This gear is the first step-up after the axle in a toy's flywheel drive. All teeth are module 0.5 with a 20 degree pressure angle. Positions along its axis start at the face of the case's boss.

- Pin: steel, 1.5 mm, fixed. The gear turns on it between the boss at 0 and a half sleeve at 5.7 mm.
- Driver: acetal gear of 23 teeth, profile shift −0.35, from 0.15 to 3.15 mm, centres 8.35 mm. This gear must turn 2.3 times as fast.
- Driven: acetal pinion of 12 teeth, shift +0.35, from 3.55 to 6.35 mm, centres 9.5 mm. It must turn 2.17 times as fast again. The wheel moulded on it, 16.15 mm across, lies from 6.35 to 7.65 mm and sweeps over this gear's face.
- The driver's 2 mm axle continues past its gear.
- Running speed about 1,050 rpm. At overload the driver gives 50 N mm, then a clutch slips.
- Greased once for life; 200,000 a year.

The ratios fix the teeth: 23 / 2.3 = 10 for the pinion, and 12 × 2.17 = 26 for the wheel. Both are moulded in one piece, so no joint has to carry the torque. Both neighbours are acetal, so this one is PA6; unlike plastics wear each other less.

Ten teeth would be undercut at the root. A shift of +0.35 thickens them, and the wheel takes −0.35 to match its driven pinion. At overload the pinion sees 50 / 5.75 = 8.7 N on a 3 mm face, about 30 MPa.

The pinion is 3.8 mm long, which keeps the wheel 0.8 mm clear of the driver. The wheel is 1.6 mm wide, which leaves 0.8 mm to the driven gear's wheel, and its tips pass the axle with about 0.5 mm to spare. The whole is 5.4 mm long and floats 0.3 mm between boss and sleeve. The bore is 1.7 mm. A recess 0.5 mm deep in the wheel's face takes the gate, so its stub touches nothing.

The part in CadQuery (millimetres):

```python
"""First gear. Wheel and pinion; it runs between a boss and a half sleeve of the case.

z = 0 is where pinion and wheel meet, 3.95 mm from the boss's face; the pinion reaches from there toward the boss, along -z.
"""

import math
import cadquery as cq

LEAD_IN = 0.3  # chamfer of bores, pins and shafts
RUN = 0.2  # clearance on a diameter, and the boss's height over the case's floor
MODULE, PRESSURE_ANGLE, SHIFT, BACKLASH = 0.5, 20, 0.35, 0.12
STAGES = ((23, 10, 107), (26, 12, 143), (31, 10, 260))  # teeth of wheel and pinion, and the pinion's bearing from the wheel
HUB_D = 4.4
GEAR_PIN_D = 1.5
WHEEL_FACES, FACE_GAP = (3, 1.6, 1.3), 0.8  # with both neighbours floated together and cocked on their pins, 0.2 of the gap is left
GEAR_RIM = 1.3
GEAR_RECESS = 0.5


def tip_radius(teeth, shift):
    return MODULE * (teeth / 2 + shift + (0.85 if shift > 0 else 1))


def gear_outline(teeth, shift):
    """Involute teeth with rounded roots; the first stands on +x."""
    pitch, angle = MODULE * teeth / 2, math.radians(PRESSURE_ANGLE)
    base, root, tip = pitch * math.cos(angle), pitch + MODULE * (shift - 1.25), tip_radius(teeth, shift)
    thickness = MODULE * (math.pi / 2 + 2 * shift * math.tan(angle)) - BACKLASH / 2

    def flank(r):
        roll = math.acos(min(base / r, 1))
        return thickness / (2 * pitch) + math.tan(angle) - angle - math.tan(roll) + roll

    def at(r, a):
        return r * math.cos(a), r * math.sin(a)

    radii, step = [root + 0.1 + (tip - root - 0.1) * k / 5 for k in range(6)], 2 * math.pi / teeth
    outline = cq.Workplane("XY").moveTo(*at(radii[0], -flank(radii[0])))
    for a in (k * step for k in range(teeth)):
        outline = (
            outline
            .spline([at(r, a - flank(r)) for r in radii[1:]], includeCurrent=True)
            .threePointArc(at(tip, a), at(tip, a + flank(tip)))
            .spline([at(r, a + flank(r)) for r in radii[-2::-1]], includeCurrent=True)
            .threePointArc(at(root, a + step / 2), at(radii[0], a + step - flank(radii[0])))
        )
    return outline.close()


def web_radii(stage):
    """From the hub of a wheel to its rim."""
    return HUB_D / 2, MODULE * (STAGES[stage][0] / 2 - SHIFT - 1.25) - GEAR_RIM


def web_recess(stage):
    """The recess between hub and rim of a compound gear."""
    hub, rim = web_radii(stage)
    return cq.Workplane("XY", origin=(0, 0, WHEEL_FACES[stage])).circle(rim).circle(hub).extrude(-GEAR_RECESS)


wheel = gear_outline(STAGES[1][0], -SHIFT).extrude(WHEEL_FACES[1])
pinion = gear_outline(STAGES[0][1], SHIFT).extrude(-(WHEEL_FACES[0] + FACE_GAP))

result = (
    wheel.union(pinion)
    .cut(web_recess(1))
    .faces(">Z").workplane(origin=(0, 0, 0)).hole(GEAR_PIN_D + RUN)
    .faces("<Z").edges(cq.selectors.NearestToPointSelector((0, 0, -(WHEEL_FACES[0] + FACE_GAP))))
    .chamfer(LEAD_IN)
)
```
